Two motors on each robot send their cables into the cast frame, each through its own opening. The opening needs a closure that seals round the cables: 3,000 a year.

The opening is a 42 mm round window in the middle of a flat, milled boss 62 mm square. The boss has four M5 threads on a 46 mm square. One power cable of 7 mm and one signal cable of 4.5 mm come through side by side. Each has a bought gland with an M12 × 1.5 thread, 8 mm long, and a 15 mm hexagon that a spanner must reach. The plugs inside are larger than the glands, so they are put on after the cables have been drawn through the fitted closure.

Cables may be tugged by hand. The hall is dusty and wiped down wet; we want IP54.

The glands need thread, and sheet gives little of it: 3 mm would hold two turns of a 1.5 mm pitch. I take 5 mm S235, which holds just over three, so the glands screw straight in and need no nuts behind.

The plate is 60 mm square with 5 mm corners. Beyond the 42 mm window that leaves at least 9 mm of flat land for sealant, and the four 5.5 mm screw holes lie outside the window.

The two M12 threads are 22 mm apart. The hexagons measure 17.3 mm over their corners, so they never touch while one is turned, and both threads stay inside the window.

The outline and screw holes are laser-cut. The gland holes are drilled and tapped in a jig. Deburring and paint follow, with the threads masked.

CAD program (CadQuery, mm):

```python
"""Gland plate."""

import math
import cadquery as cq


def polar(radius, angle, centre=(0, 0)):
    return centre[0] + radius * math.cos(math.radians(angle)), centre[1] + radius * math.sin(math.radians(angle))


def corners(du, dv, centre=(0, 0)):
    return [(centre[0] + i * du / 2, centre[1] + j * dv / 2) for i, j in ((1, -1), (1, 1), (-1, 1), (-1, -1))]


PLATE = 5
GLAND_PLATE = 60
GLANDS, GLAND_SCREWS = [polar(11, 155), polar(11, -25)], corners(46, 46)

body = (
    cq.Workplane("XY")
    .box(GLAND_PLATE, GLAND_PLATE, PLATE, centered=(True, True, False))
    .edges("|Z")
    .fillet(5)
)

result = (
    body.faces(">Z")
    .workplane(origin=(0, 0, PLATE))
    .pushPoints(GLAND_SCREWS)
    .hole(5.5)
    .faces(">Z")
    .workplane(origin=(0, 0, PLATE))
    .pushPoints(GLANDS)
    .hole(12)
)
```
